- Holds the two plain bushes in which a display figure's moving arm turns.
- The shaft is 12 mm. Its axis runs parallel to a 20 mm square steel shoulder bar, 21 mm in front of the bar's centreline.
- Datum: the inner face of a 2.5 mm steel plate square to the shaft, against which the housing's outer end stands.
- Each bush has an 18.1 mm sleeve, 7.5 mm long, and a 21 mm flange, 3 mm thick. One enters from outside through the plate, with its flange on the plate. The other enters the housing's inner end, with its flange on the end face.
- A sideways pull on the hand puts 15.6 N m across the shaft. Neither bush should see more than 350 N.
- Slow rocking, 10 times a minute, greased. 10,000 a year.

What matters here is the distance between the bushes. Under 15.6 N m, a limit of 350 N asks for at least 45 mm between their centres. A 60 mm housing puts them 58 mm apart, and each then carries 15,600 / 58 = 270 N.

The rest is a plain piece of S355 tube, 22 mm outside with a 2 mm wall, sawn square and welded to the bar. Its outside radius of 11 mm plus half the bar makes 21 mm, so the tube just touches the bar when the shaft is in place, and a fillet weld can run along the contact.

The 18 mm bore grips the 18.1 mm sleeves with a light push fit, so it needs no shoulder or groove. Tube as sawn does not hold that fit: its bore can be a tenth of a millimetre or more off size, and weld heat and paint change it further. So start from 22 x 2.5 mm tube. After welding, open its 17 mm bore with a 17.75 mm core drill and ream it to 18 mm, which leaves the 2 mm wall, and keep paint out of the bore. At the inner end the 2 mm wall gives the flange a flat seat, and the 21 mm flange stays within the 22 mm outside.

The model, in OpenSCAD:

```openscad
// Bush housing, along z: its inner end is at z = 0, and its outer end meets the plate at z = 60.

$fn = 96;

HOUSING_D = 22;
HOUSING_WALL = 2;
HOUSING_L = 60;
eps = 0.01;

difference() {
    cylinder(d = HOUSING_D, h = HOUSING_L);
    translate([0, 0, -eps])
        cylinder(d = HOUSING_D - 2 * HOUSING_WALL, h = HOUSING_L + 2 * eps);
}
```
